The inner side of a robot's right shin has to be closed over its ankle mechanism, thirty times a year, in a dry factory where legs get knocked. Take the knee axis in the leg's plane as datum: the calf cover above ends at 250 mm down, where its outside runs from 48 mm ahead to 61 behind and 35 inboard, and the outer shin cover meets this one 20 mm outboard; a frame rib offers M4 threads 5 mm behind the datum, on a face 3 mm inboard, at 283 and 380 mm down. An 18 mm spring stands 32 mm behind and 18 inboard, down to 385 mm; a push link comes out through the front below 378 mm, up to 12 mm inboard; and the ankle needs all the room below 400 mm.

This is a curved skin that must line up with two neighbours and clear moving parts. It is printed in PA12 powder with a 1.5 mm wall and painted; no mould pays for thirty.

The shell is a shallow trough about 150 mm long, from 250.4 to 400 mm below the knee. It is open above, below and towards the outer cover. Gaps of 0.4 mm to both neighbours take up the print's tolerance. It tapers from 35 to 31 mm inboard, which still leaves over 2 mm beside the spring at its lower end.

The rib lies deep inside, so two 13 mm posts reach in to it from the skin. Each M4 screw sits at the bottom of its post, its head countersunk in 3 mm of nylon, and clamps against the rib without bending the skin. A notch 22 mm high in the lower front edge lets the push link through.

The part in FreeCAD (millimetres):

```python
"""Right shin inner cover."""

import math

import FreeCAD as App
import Part
from FreeCAD import Vector

WALL = 1.5
SEAM = 0.4
SHANK_ROWS = [(-478, -46, 59, -48, 30, 13, 26), (-400, -46, 59, -48, 31, 13, 26), (-245, -48, 61, -48, 35, 13, 26), (-180, -58, 63, -53, 38, 13, 20), (-120, -66, 64, -53, 38, 13, 18), (-75, -66, 64, -53, 38, 13, 18)]
RIB_X = (-1, 11)
RIB_Y = 3
SHANK_SPLIT, SHANK_SEAM = -20, -250  # the seam across the shank lets its covers fit the printer
SCREW_D, SCREW_GRIP = 4, 3
CLEAR = 4.5
FLAT_HEAD = 2.24
SHANK_INNER_SCREWS = [Vector(sum(RIB_X) / 2, RIB_Y + 3, z) for z in (-283, -380)]
INBOARD = Vector(0, 1, 0)


def block(x0, x1, y0, y1, z0, z1):
    return Part.makeBox(x1 - x0, y1 - y0, z1 - z0, Vector(x0, y0, z0))


def stations(rows):
    """Rows at even steps, on curves that pass through the given ones and don't overshoot them."""
    rates = [[(v - u) / (b[0] - a[0]) for u, v in zip(a, b)] for a, b in zip(rows, rows[1:])]
    slopes = [rates[0], *([2 * p * q / (p + q) if p * q > 0 else 0 for p, q in zip(a, b)] for a, b in zip(rates, rates[1:])), rates[-1]]
    count, out = max(round((rows[-1][0] - rows[0][0]) / 22), 9), []
    for i in range(count + 1):
        w = rows[0][0] + (rows[-1][0] - rows[0][0]) * i / count
        k = max(j for j in range(len(rates)) if rows[j][0] <= w)
        h = rows[k + 1][0] - rows[k][0]
        t = (w - rows[k][0]) / h
        out.append([(1 + 2 * t) * (1 - t) ** 2 * a + t * (1 - t) ** 2 * h * p + t * t * (3 - 2 * t) * b + t * t * (t - 1) * h * q
                    for a, b, p, q in zip(rows[k], rows[k + 1], slopes[k], slopes[k + 1])])
    return out


def section(z, u, v, radii, wall=0):
    """A rounded rectangle at height z, less the wall."""
    u0, u1, v0, v1 = u[0] + wall, u[1] - wall, v[0] + wall, v[1] - wall
    most, edges, ends = min(u1 - u0, v1 - v0) / 2 - 0.3, [], []
    for k, (x, y) in enumerate(((u0, v0), (u1, v0), (u1, v1), (u0, v1))):
        r = min(radii[k] - wall, most)
        centre = Vector(x + (r if x == u0 else -r), y + (r if y == v0 else -r), z)
        angles = [math.radians(180 + 90 * k + a) for a in (0, 45, 90)]
        ends.append([centre + Vector(r * math.cos(a), r * math.sin(a), 0) for a in angles])
    for k in range(4):
        edges += [Part.Arc(*ends[k]).toShape(), Part.LineSegment(ends[k][2], ends[(k + 1) % 4][0]).toShape()]
    return Part.Wire(edges)


def lofted(rows, wall=0):
    """A smooth body through the rows; with a wall, the room inside it."""
    rows = stations(rows)
    if wall:
        rows[0][0], rows[-1][0] = rows[0][0] - 1, rows[-1][0] - wall
    wires = [section(w, (u0, u1), (v0, v1), (r0, r0, r1, r1), wall) for w, u0, u1, v0, v1, r0, r1 in rows]
    return Part.makeLoft(wires, True, False, False, 8)


def passage(seat, sink):
    """A clearance hole, countersunk for a flat head; the head lies `sink` below the surface."""
    r = CLEAR / 2
    head = FLAT_HEAD * SCREW_D / 2
    depth = head - r
    return [
        Part.makeCylinder(r, SCREW_GRIP - depth, seat - INBOARD * SCREW_GRIP, INBOARD),
        Part.makeCone(r, head, depth, seat - INBOARD * depth, INBOARD),
        Part.makeCylinder(head, sink, seat, INBOARD),
    ]


def hollow(outer, room, seats, reach=40):
    """A cover: the outer body less its room, with a boss and a sunk hole for each screw."""
    for seat in seats:
        room = room.cut(Part.makeCylinder(6.5, reach + SCREW_GRIP, seat - INBOARD * SCREW_GRIP, INBOARD))
    cover = outer.cut(room)
    for seat in seats:
        for tool in passage(seat, reach):
            cover = cover.cut(tool)
    return cover


shell = hollow(lofted(SHANK_ROWS), lofted(SHANK_ROWS, WALL), SHANK_INNER_SCREWS)

# What lies between the seams
cover = shell.common(block(-600, 600, SHANK_SPLIT + SEAM, 60, -400, SHANK_SEAM - SEAM))

# room for the front link
cover = cover.cut(block(-80, -28, SHANK_SPLIT + SEAM / 2, 12, -420, -378))

# The piece of the other side
result = cover.mirror(Vector(0, 0, 0), Vector(0, 1, 0))
Part.show(result)
```
